- Seals a screw lid on a steel bottle's mouth; 300,000 a year.
- Heights from the lid's lower edge. The bottle's rim is at 14.5, a flat ring from 49.8 to 51.4 mm diameter.
- Above it is a removable rigid insert: flange 52.4 mm across, underside at 16.9, with a skirt 47.2 mm across reaching 4 mm down inside. The gasket must stay on this insert.
- Round it is the lid's thread ring, with a bead of 53.7 mm bore; the bead's edge rises outward from 15.4 to 15.8.
- With the lid off, the gasket alone must keep the insert from dropping out, but a firm push by hand must free it downward, and it must go back as easily.
- Cold drinks, 60 °C washing, food contact.

The flange and the rim leave 2.4 mm. I make the ring 3 mm thick, so it is squeezed by 0.6 mm, or 20%: enough to follow the rim, with room left to bulge. The material is silicone, pressed in a mould.

The bore is 46.6 mm, so the ring stretches 0.3 mm a side on the skirt and stays there. The main section is as wide as the flange, 52.4 mm, and passes the bead freely.

Only a thin fin catches. It is 0.6 mm thick at its root and reaches 54.6 mm across, 0.45 mm a side over the bead. It droops like a barb, so it folds down easily when the insert is pushed up, and springs out above the bead. Its underside is then at 16.0, just clear of the bead, which gives it room to open. The flash lies at the fin's edge, away from both sealing faces.

The part in OpenSCAD (millimetres):

```openscad
// Gasket. Heights from its underside, which before the squeeze is 13.9 above the lid's lower edge.

$fn = 192;

GASKET_R = 26.2;
GASKET_BORE = 23.3;
GASKET_T = 3;
FIN_R = 27.3;
FIN_T = 0.6;
FIN_Z = 2.4;  // the fin droops like a barb, and so springs out above the thread ring's bead as the insert seats

module gasket() {
    rotate_extrude()
        polygon([
            [GASKET_BORE, 0],
            [GASKET_R, 0],
            [GASKET_R, GASKET_T - FIN_T],
            [FIN_R - 0.1, FIN_Z - 0.3],
            [FIN_R, FIN_Z],
            [GASKET_R, GASKET_T],
            [GASKET_BORE, GASKET_T],
        ]);
}

gasket();
```
